One jaw of an underwater claw ends in two curved steel tines close together, which pass between the wider pair of the other jaw. A plate joins them to the jaw block.

- The tines are 5 mm thick and stand 5 mm apart. They are stainless steel, and start 1 mm outside the block's end face.
- The aluminium block is 40 mm wide. Its end has a slot 8.3 mm wide and 16 deep across the full width.
- Two M4 countersunk screws come through the block from the back, 9 mm in from the end face and 8 mm to each side of the middle.
- A stalled grip puts 105 N on the tips, 141 mm from the end face, square to the plate.
- A bent pair of tines is replaced together with this plate.

Sea water and sand; 240 a year.

The grip bends the plate about its thin side, so it fills the slot: 8 mm of stainless steel in 8.3. The weakest section is at the root of the tines' notch, 1 mm outside the block, where the moment is 105 N × 140 mm = 14.7 N m. If the two prongs beside the notch, each 7.5 × 8 there, carried it alone, they would bear 92 MPa, below the steel's yield of about 200.

The tines can be welded to stainless steel but not to the aluminium block, and this is why there is a separate plate at all. A notch 15 mm wide and 14 deep takes both tines with their 5 mm gap. They lie against a prong on each side, so each gets a weld round a lap of 14 × 8 mm, not just a butt at its end. The prongs taper to 4 mm at their ends.

The stem stops 0.5 mm short of the slot's root. Two M4 threads in it take the screws, so a damaged fork comes off without touching the jaw's pivots. Outline and notch are cut by laser.

CAD program (CadQuery, mm):

```python
"""Narrow fork. Its two tines stand in a notch, between prongs.

y runs along the tines from the jaw's pivot, so the block's end face lies at y = 30. The screws come in from +z.
"""

import cadquery as cq

JAW_END = 30
FORK_T = 8
SLOT_ROOT = 14
TINE_T, TINE_ROOT, TINE_LAP, TINE_GAPS, FORK_STEM = 5, JAW_END + 1, 14, (40, 5), 30  # each tine is welded all round a lap of 14 x 8, which bears 60 MPa at a stalled grip
FORK_SCREWS = [(k * 8, 21) for k in (-1, 1)]


def fork(*edge):
    """The plate that joins two tines, and is screwed into the jaw's slot; edge is half its outline, from the root."""
    return (
        cq.Workplane("XY")
        .polyline([*edge, *[(-x, y) for x, y in edge[::-1]]])
        .close()
        .extrude(FORK_T)
        .faces(">Z")
        .workplane(origin=(0, 0, 0))
        .pushPoints(FORK_SCREWS)
        .hole(4)
    )


half, notch, end = FORK_STEM / 2, TINE_GAPS[1] / 2 + TINE_T, TINE_ROOT + TINE_LAP

result = fork((half, SLOT_ROOT + 0.5), (half, TINE_ROOT), (notch + 4, end), (notch, end), (notch, TINE_ROOT))
```
